Propeller guard for one corner of an indoor quadcopter; turned 180° it serves the opposite corner. 6,000 a year. Origin: motor axis, z 0 at the craft's belly; mm. The craft's middle lies toward +x, -y.

- Motor can: 8.5 diameter, top z 25.9. Leave its top 1.0 free.
- Arm below: flat top z 10.9, stepping up to z 11.4 from 7.2 off the axis toward the middle. A slot 1.9 wide, 5.6 to 7.15 from the axis toward the middle, has a catch facing down at z 7.8, reachable from below. The motor's two leads cross under the slot, up to about z 6.2.
- Fuselage, from z 24 to 30.8: fills x over 27, y under -2.6 at the closer of the two corners.
- Propeller blades: radius 32, above z 31, tips up to z 34.2. A flat wall must meet the guard first, up to 45° tilt.
- Neighbouring guards, fitted first, meet this one at planes x 43.5 and y -43.5. Their dovetails stand 1.25 past the planes, neck 1.0, head 2.0, z 24.4 to 27.9, centred at y -0.3 and x -2.2.
- Stay within 51 of the axis outward.
- Side knock 12 N; removable by hand.

The guard must flex and recover, so it is PA6, injection moulded with one slide.

- The ring has 42.8 mm outer radius, 10.8 beyond the blades, and is 2.0 x 4.5 mm in section. A full circle would cut the fuselage, so it opens there. Its ends flare out to flat lands, 0.05 mm short of each meeting plane.
- Two spokes carry it from a 10.6 mm collar. Six sharp ribs at 8.26 mm grip the can dry and stay tight when the nylon swells.
- A leg runs down the can to the arm, where its sole sets the height. It widens from 2.3 to 3.6 mm upward, because the mould shuts along its edges at 3°.
- A tenon enters the slot by 4.6 mm, before the collar grips, and turns the ring true. Its 0.4 mm barb catches at z 7.8; pushed back from below, it lets go.
- The dovetail grooves are open below, since this guard is lowered over its neighbours, with 1.0 mm of roof above.

The part in CadQuery (millimetres):

```python
"""Guard B."""

import math
import cadquery as cq

MOTOR_XY = 43.5
DRAFT = 0.5
SHUT_OFF = 3  # the lean of edges along which a mould's halves shut on each other
PLAY = 0.1  # a side, between mouldings
LEAD_IN = 0.3
CUP_Z1 = 10.9
COLLAR_D, COLLAR_Z0, COLLAR_Z1 = 10.6, 21.7, 24.9
COLLAR_Z = (COLLAR_Z0 + COLLAR_Z1) / 2
SEAT_BORE, SEAT_LEAD_IN, SEAT_RIBS, SEAT_RIB_ANGLE = 8.65, 0.2, 6, 70
COLLAR_RIB_D = 8.26  # dry, and still tight when the nylon has swollen by 0.05; with its barb freed a guard comes off with 25 N
LEG_FOOT_W, TOE_U, TOE_H, TOE_R = 2.3, 6.7, 0.6, 1.2
TENON_W = 1.7
TENON_T = 0.95
TENON_Z = 6.3
MORTISE_U = 5.6
LEG_PRESS, CATCH_Z = 0.15, 7.8  # the tenon is drawn so far into the face of the arm's slot, so that its barb stays under the slot's catch when the leg warps
TENON_U = MORTISE_U - LEG_PRESS
RING_R, RING_T, RING_Z0, RING_CREASE_Z, RING_Z1 = 42.8, 2.0, 24.4, 27.6, 28.9
RING_TOP_SET, RING_FOOT_SET, RING_EDGE_R = 0.65, 0.35, 0.35  # the outer face falls back from its crease
END_ANGLE, END_R, TIP_PAST = 25, 49.5, 2.5  # both ends open out to meet the neighbour; one runs on toward nose or tail
LAND_L, LAND_BACK, LAND_RUN_OUT = 3.7, 1.5, (8, 2.25)  # neighbours meet on flat lands, which run out into the ring
DOVETAIL_AT, DOVETAIL_NECK, DOVETAIL_HEAD, DOVETAIL_L = 2.2, 1.0, 2.0, 1.25  # in the lands; they tie the four rings together, so that the ends stay in line and a glancing knock can't turn one ring alone
SPOKE_H, SPOKE_EDGE_R, SPOKE_END_Z = 2.6, 1.0, 25.9
SPOKE_ROWS = ((4.3, 4.8), (5.6, 3.3), (6.6, 2.7), (8, 2.4), (39, 2.4), (40.3, 2.6), (41.4, 3.2))  # radius, width
BARB = 0.4
Z_AXIS = ((0, 0, 0), (0, 0, 1))


def lean(height, angle=DRAFT):
    return height * math.tan(math.radians(angle))


def turned(*profile):
    """A body of revolution about z, from corners (radius, z)."""
    return cq.Workplane("XZ").polyline(profile).close().revolve(360, (0, 0, 0), (0, 1, 0))


def pin(d, z0, z1, angle=DRAFT):
    """A round boss or core pin, d across at z1 and growing toward its root at z0."""
    return turned((0, z0), (d / 2 + lean(abs(z1 - z0), angle), z0), (d / 2, z1), (0, z1))


def seat_ribs(d, z0, z1):
    """Sharp ribs in a seat for the can, d across their crests and without draft; they run out toward z1, where the can enters."""
    root, way = SEAT_BORE / 2 + PLAY, math.copysign(1, z1 - z0)
    half = lean(root - d / 2, SEAT_RIB_ANGLE / 2)
    rib = (
        cq.Workplane("XY", origin=(0, 0, z0))
        .polyline([(d / 2, 0), (root, -half), (root, half)]).close()
        .extrude(z1 - z0)
        .cut(turned((0, z1), (root + PLAY, z1), (d / 2 - PLAY, z1 - way * (root - d / 2 + 2 * PLAY)), (0, z1 - way)))
    )
    return (
        cq.Workplane("XY")
        .polarArray(0, 180 / SEAT_RIBS, 360, SEAT_RIBS)
        .eachpoint(lambda place: rib.val().moved(place))
    )


def tapered(sketch, z0, z1, angle=DRAFT):
    """The sketch at z0, narrowing with its draft up or down to z1."""
    body = sketch.extrude(abs(z1 - z0), taper=angle)
    if z1 < z0:
        body = body.mirror("XY")
    return body.translate((0, 0, z0))


def spoke_z(r):
    """The height of the spokes' middle, which is also the guard's parting."""
    return COLLAR_Z + (SPOKE_END_Z - COLLAR_Z) * (r - SPOKE_ROWS[0][0]) / (SPOKE_ROWS[-1][0] - SPOKE_ROWS[0][0])


def ring_arc(radius, start, sweep):
    """A length of the ring that leaves its circle at the angle start, and runs on at the given outer radius."""
    inner = RING_R - RING_T
    section = (
        cq.Sketch()
        .polygon([
            (inner + 0.05, RING_Z0), (RING_R - RING_FOOT_SET, RING_Z0), (RING_R, RING_CREASE_Z), (RING_R - RING_TOP_SET, RING_Z1),
            (inner + 0.08, RING_Z1), (inner, SPOKE_END_Z), (inner + 0.05, RING_Z0),
        ])
        .vertices("<Y or >Y")
        .fillet(RING_EDGE_R)
        .reset()
    )
    centre = RING_R - radius
    return (
        cq.Workplane("XZ")
        .placeSketch(section)
        .revolve(abs(sweep), (centre, 0, 0), (centre, math.copysign(1, sweep), 0))
        .rotate(*Z_AXIS, start)
    )


def end_sweep(past):
    return END_ANGLE - math.degrees(math.asin(((END_R - RING_R) * math.sin(math.radians(END_ANGLE)) - past) / (END_R - RING_T / 2)))


LEG_ANGLE = 225


def at_both_ends(*corners):
    """A sketch at each end of the ring, from corners (back along the ring, into it from the plane in which the neighbours meet)."""
    return (
        cq.Workplane("XY")
        .polyline([(back, deep - MOTOR_XY) for back, deep in corners]).close()
        .polyline([(deep - MOTOR_XY, back - TIP_PAST) for back, deep in corners[::-1]]).close()
    )


def leg_width(top=COLLAR_Z):
    """What the leg fills across its plane: it narrows from the collar to its foot."""
    foot = LEG_FOOT_W / 2
    root = foot + lean(top - CUP_Z1, SHUT_OFF)  # the mould parts along its edges
    return (
        cq.Workplane("YZ")
        .polyline([(-foot, CUP_Z1), (foot, CUP_Z1), (root, top), (-root, top)]).close()
        .extrude(COLLAR_D)
    )


def guard_leg():
    """Here x runs from the motor's axis toward the craft's middle. The leg's sole sets the guard's height, its tenon clocks it before the collar grips, and its barb keeps it on until it is pushed back from below."""
    inner, outer = SEAT_BORE / 2 - PLAY, COLLAR_D / 2
    crest, back, barb_z = TENON_U - BARB, TENON_U + TENON_T, CATCH_Z - PLAY
    waist = TENON_W / 2 - lean(CUP_Z1 - TENON_Z)
    across = (
        cq.Workplane("YZ")
        .polyline([
            (-(waist - LEAD_IN), TENON_Z), (waist - LEAD_IN, TENON_Z), (waist, TENON_Z + 2 * LEAD_IN),
            (TENON_W / 2, CUP_Z1), (-TENON_W / 2, CUP_Z1), (-waist, TENON_Z + 2 * LEAD_IN),
        ]).close()
        .extrude(COLLAR_D)
    )
    tenon = (
        cq.Workplane("XZ")
        .polyline([
            (back, CUP_Z1), (TENON_U, CUP_Z1), (TENON_U, barb_z), (crest, barb_z), (crest, barb_z - LEAD_IN), (TENON_U + PLAY, TENON_Z),
            (back - LEAD_IN, TENON_Z), (back - lean(CUP_Z1 - TENON_Z), TENON_Z + 2 * LEAD_IN),
        ]).close()
        .extrude(TENON_W / 2, both=True)
        .intersect(across)
    )
    section = (
        cq.Sketch()
        .polygon([
            (inner, CUP_Z1), (TOE_U, CUP_Z1), (TOE_U, CUP_Z1 + TOE_H), (outer + lean(COLLAR_Z - CUP_Z1), CUP_Z1 + TOE_H + LEAD_IN),
            (outer, COLLAR_Z), (inner, COLLAR_Z), (inner, CUP_Z1),
        ])
        .vertices(">>Y[-2]")
        .fillet(TOE_R)
        .reset()
    )
    return (
        cq.Workplane("XZ")
        .placeSketch(section)
        .revolve(360, (0, 0, 0), (0, 1, 0))
        .intersect(leg_width())
        .union(tenon)
    )


def plain_guard():
    """Drawn as the mirror image: spokes along +x and +y, open toward the fuselage at -x, -y. make_guard_b mirrors it, so that the craft's middle lies toward +x, -y."""
    rows = [
        cq.Sketch().rect(width, SPOKE_H).vertices().fillet(SPOKE_EDGE_R).reset().moved(cq.Location((0, spoke_z(r), r)))
        for r, width in SPOKE_ROWS
    ]
    spoke = cq.Workplane("YZ").placeSketch(*rows).loft(ruled=True)
    r, mouth = COLLAR_D / 2, SEAT_BORE / 2 + lean(COLLAR_Z1 - COLLAR_Z0)
    lands = ((-LEAD_IN, PLAY / 2), (LAND_L, PLAY / 2), LAND_RUN_OUT, (LAND_L, LAND_BACK), (-LEAD_IN, LAND_BACK))
    guard = (
        turned((0, COLLAR_Z0), (r - 0.05, COLLAR_Z0), (r, COLLAR_Z), (r - 0.05, COLLAR_Z1), (0, COLLAR_Z1))
        .edges("<Z or >Z")
        .fillet(0.4)
        .union(spoke)
        .union(spoke.rotate(*Z_AXIS, 90))
        .union(ring_arc(RING_R, END_ANGLE - 90, 270 - 2 * END_ANGLE))
        .union(ring_arc(END_R, END_ANGLE - 90, -end_sweep(LEAD_IN)))
        .union(ring_arc(END_R, 180 - END_ANGLE, end_sweep(TIP_PAST + LEAD_IN)))
    )
    for z in (RING_Z0, RING_Z1):
        guard = guard.union(tapered(at_both_ends(*lands), RING_CREASE_Z, z))
    return (
        guard
        .cut(at_both_ends((-1, -1), (0, -1), (0, RING_T + 1), (-1, RING_T + 1)).extrude(RING_Z1 + 1))  # square ends
        .cut(turned((0, COLLAR_Z0), (mouth + SEAT_LEAD_IN, COLLAR_Z0), (mouth - PLAY, COLLAR_Z0 + SEAT_LEAD_IN + PLAY), (0, COLLAR_Z0 + SEAT_LEAD_IN + PLAY)))
        .union(guard_leg().rotate(*Z_AXIS, LEG_ANGLE))
        .cut(pin(SEAT_BORE, CUP_Z1, COLLAR_Z1).rotate(*Z_AXIS, LEG_ANGLE))
        .union(seat_ribs(COLLAR_RIB_D, COLLAR_Z1, COLLAR_Z0 + PLAY).rotate(*Z_AXIS, LEG_ANGLE))
    )


def dovetails(way, play=0):
    """Seen from above: standing out of both lands (way -1) or let into them (1)."""
    neck, head, end = DOVETAIL_NECK / 2 + play, DOVETAIL_HEAD / 2 + 1.4 * play, way * (DOVETAIL_L + play)
    corners = [(-neck, -way * LEAD_IN), (neck, -way * LEAD_IN), (neck, 0), (head, end), (-head, end), (-neck, 0)]
    return at_both_ends(*[(DOVETAIL_AT + along, deep) for along, deep in corners[::way]])


def dovetail_grooves():
    """Open below and closed on top"""
    return tapered(dovetails(1, PLAY), RING_Z0, RING_CREASE_Z + LEAD_IN)


def make_guard_b():
    """Rear right and front left, with their grooves."""
    return plain_guard().cut(dovetail_grooves()).mirror("YZ")


result = make_guard_b()
```
